Both ends of a lifting cylinder need the same removable pivot pin, 600 pins a year in all. At one end it passes through a fork 55.8 mm wide, with 16 mm eyes and a bar of 20 mm in a plain bush between the jaws. At the other it passes through two levers, each 10 mm thick and 55.8 mm over their outer faces, with 16.2 mm eyes and a 21 mm wide ball joint in the middle, with a loose spacer ring 7 mm wide on each side of it. Plate thickness scatters, so shims, nominally 2.5 mm with 0.4 mm of play, go on at the far side before a standard retaining ring for 16 mm shafts. The pull reaches 10 kN at peak, and the joints swing with each stroke. The pin must go in from one side. The air is dry.

Bending between the levers governs. Half the load, 5 kN, acts at each lever's middle, 22.9 mm from the centre, while the ball's half acts at about 5 mm: 5,000 x 17.7 = 88 N m. On a 16 mm pin that is about 220 MPa at peak. The bush also wears a soft pin, so I take 42CrMo4, turned, hardened to about 45 HRC and ground to 15.95 mm, then blackened.

A head 22 mm across and 4 thick stops it on one side. The ring's groove, 15.2 mm in diameter, is placed so that the ring bears 58.7 mm from the head: 55.8 of joint, 0.4 of play and 2.5 of shims. Another 4 mm of pin stand beyond that, so that the groove keeps a solid shoulder. The tip has a 0.5 mm chamfer to find the second eye.

The groove lies outside the loaded length, where it does not weaken the pin.

The model, in CadQuery:

```python
"""Clevis pin."""

import cadquery as cq

RUN = 0.05  # what a shaft is under its bush or bore
WELD_PLAY = 0.4
EDGE = 0.5  # lead-in chamfer
CHEEK_LEVER_T = 10
EYE_D = 16
BALL_W = 21
CLEVIS_SPACER = (16.2, 22, 7)  # bore, outside and width of the ring on each side of the ball joint; it sets the levers apart, so that the cylinder's rod passes between them
CHEEK_LEVER_Y = BALL_W / 2 + CLEVIS_SPACER[2] + WELD_PLAY
FORK_OUT = 2 * (CHEEK_LEVER_Y + CHEEK_LEVER_T)  # over both main levers, and over the fork head's jaws
CLEVIS_HEAD_D, CLEVIS_HEAD_H, PIN_END = 22, 4, 4
SHIM_T = 2.5
CLEVIS_GRIP = FORK_OUT + WELD_PLAY + SHIM_T
CIRCLIPS = {16: (15.2, 1, 3.7, 2.2), 20: (19, 1.2, 4, 2.6), 35: (33, 1.5, 5.6, 3.9)}  # DIN 471: groove, thickness, lug, back


def circlip_groove(d, low):
    groove, thick = CIRCLIPS[d][:2]
    return cq.Workplane("XY", origin=(0, 0, low)).circle(d).circle(groove / 2).extrude(thick + 0.1)


tip = -CLEVIS_GRIP - PIN_END
pin = (
    cq.Workplane("XY")
    .circle(CLEVIS_HEAD_D / 2)
    .extrude(CLEVIS_HEAD_H)
    .union(cq.Workplane("XY", origin=(0, 0, tip)).circle((EYE_D - RUN) / 2).extrude(-tip))
    .faces(">Z or <Z")
    .edges()
    .chamfer(EDGE)
    .cut(circlip_groove(EYE_D, -CLEVIS_GRIP - CIRCLIPS[EYE_D][1]))
)

result = pin
```
